Two belts in different planes drive a walking robot's ankle, and a shaft through the side of the leg carries the torque from one to the other. Two a year.

From the inner bearing's inner-side face, outward: ball bearings 25 × 47 × 12 fill 0 to 12 and 44 to 56, in one through bore. The inner pulley fills -22.5 to 0 and its belt runs at -13. The outer pulley fills 66 to 88.5, with its belt at 79. Both pulleys have a 19 mm bore with a keyway for 6 × 6. There is room from -56 to 95.

Each belt's two runs together pull with up to 700 N. The torque is 8 Nm at most, at 4800 rpm. The bearings go on from the two ends, and the pulleys must be removable.

Bearings and pulleys come on from both ends, so the shaft is thickest in the middle and steps down: 30, 25, 19. I turn it from 42CrMo4 and grind the two bearing seats.

The Ø30 part is 32 long and sets the bearings' distance. The inner pulley bears on its bearing. On the outer side the 25 mm seat runs on to 66 and makes the other pulley's shoulder.

Each belt runs 13 mm beyond the step to Ø19, so 700 N bends it there with 9.1 Nm, or 13.5 MPa. Torsion past a key seat is 11 MPa. The bores, not the loads, set the diameters.

Each pulley has a 12 mm key under its belt and a circlip outside, in a groove that carries no torque. With 3 mm past each pulley the shaft is 117 long, and its outer end stays 3.5 mm inside the room.

The part in OpenSCAD (millimetres):

```openscad
// Countershaft. z runs outward, and the inner bearing's inner-side face lies at z = 104.

$fn = 96;

LEAD = 0.5;  // lead-in chamfer of bores and spigots
JOURNAL_D = 25;
SHAFT_D = 19;
CLIP_D = 18;
KEY_W = 6;
KEY_L = 12;
KEY_SUNK = 3.5;
COUNTER_LOW = 104;
COUNTER_TOP = 160;
COUNTER_BALL_W = 12;
PULLEY_W = 19;
SMALL_NOSE = 13;
OUTER_BELT_X = 183;
INNER_BELT_X = 91;
JOURNAL_SEAT = JOURNAL_D + 0.01;
eps = 0.01;

module key_seat(z) {
    translate([SHAFT_D / 2 - KEY_SUNK, 0, z])
        rotate([90, 0, 90])
            linear_extrude(KEY_SUNK + eps)
                hull()
                    for (side = [-1, 1])
                        translate([0, side * (KEY_L - KEY_W) / 2])
                            circle(d = KEY_W);
}

// Corners (radius, z) of a shaft's end beyond a hub's face at z, from the tip inward, with the circlip's groove.
function clip_end(z, way) = [
    [0, z + 3 * way],
    [SHAFT_D / 2 - LEAD, z + 3 * way],
    [SHAFT_D / 2, z + (3 - LEAD) * way],
    [SHAFT_D / 2, z + 1.3 * way],
    [CLIP_D / 2, z + 1.3 * way],
    [CLIP_D / 2, z],
    [SHAFT_D / 2, z]
];

function reversed(points) = [for (k = [len(points) - 1 : -1 : 0]) points[k]];

SMALL_L = SMALL_NOSE + PULLEY_W / 2;
COUNTER_PULLEY = OUTER_BELT_X - SMALL_NOSE;

module countershaft() {
    difference() {
        rotate_extrude()
            polygon(concat(
                clip_end(COUNTER_LOW - SMALL_L, -1),
                [
                    [SHAFT_D / 2, COUNTER_LOW],
                    [JOURNAL_SEAT / 2 - LEAD, COUNTER_LOW],
                    [JOURNAL_SEAT / 2, COUNTER_LOW + LEAD],
                    [JOURNAL_SEAT / 2, COUNTER_LOW + COUNTER_BALL_W],
                    [30 / 2, COUNTER_LOW + COUNTER_BALL_W],
                    [30 / 2, COUNTER_TOP - COUNTER_BALL_W],
                    [JOURNAL_SEAT / 2, COUNTER_TOP - COUNTER_BALL_W],
                    [JOURNAL_SEAT / 2, COUNTER_PULLEY - LEAD],
                    [JOURNAL_SEAT / 2 - LEAD, COUNTER_PULLEY],
                    [SHAFT_D / 2, COUNTER_PULLEY]
                ],
                reversed(clip_end(COUNTER_PULLEY + SMALL_L, 1))
            ));
        key_seat(INNER_BELT_X);
        key_seat(OUTER_BELT_X);
    }
}

countershaft();
```
